- Keeps a strapped-on battery from sliding on the deck of a small racing quadcopter.
- Datum: deck top, at the motors' centre; x left, y aft, mm.
- Deck: flat printed plastic, with openings 13 x 24 at (0, −17) and 15 x 8 at (0, 17.5) that may be covered.
- Free room: between strap slots whose inner edges lie at x ±14.6, and from the camera housing at y −33 to the tail edge at y 38.
- Battery: up to 58 x 30 x 18 and 60 g, held down by two straps and moved fore and aft to balance the craft.
- Load: about 10 N sideways in a knock.
- Sun, dust, many battery changes. 100 needed a year.

Soft foam grips a smooth battery wrapper and gives under the straps, so they stay tight. I cut the pad from self-adhesive sheet, which needs no other fixing.

It is 68 mm long, nearly the whole free deck, so a 58 mm pack rests on foam along all but 2.5 mm of its length, even when it is set right back to the tail. At 22 mm wide it stops 3.6 mm short of the strap slots on each side, so the tape runs clear of its edge.

A knock of 10 N spread over 22 x 58 mm, less the two openings, is only 0.012 MPa in shear, which asks little of the foam or the adhesive. The pad bridges the deck's two openings and still has a glued border round both. It is 3 mm thick, with corners rounded to 0.8 mm.

CAD program (CadQuery, mm):

```python
"""Grip pad. The origin is the middle of its glued face, which lies at x 0, y 1.5 on the deck."""

import cadquery as cq

GRIP_W, GRIP_FROM, GRIP_TO, GRIP_T, GRIP_R = 22, -32.5, 35.5, 3, 0.8

result = (
    cq.Workplane("XY")
    .box(GRIP_W, GRIP_TO - GRIP_FROM, GRIP_T, centered=(True, True, False))
    .edges("|Z")
    .fillet(GRIP_R)
)
```
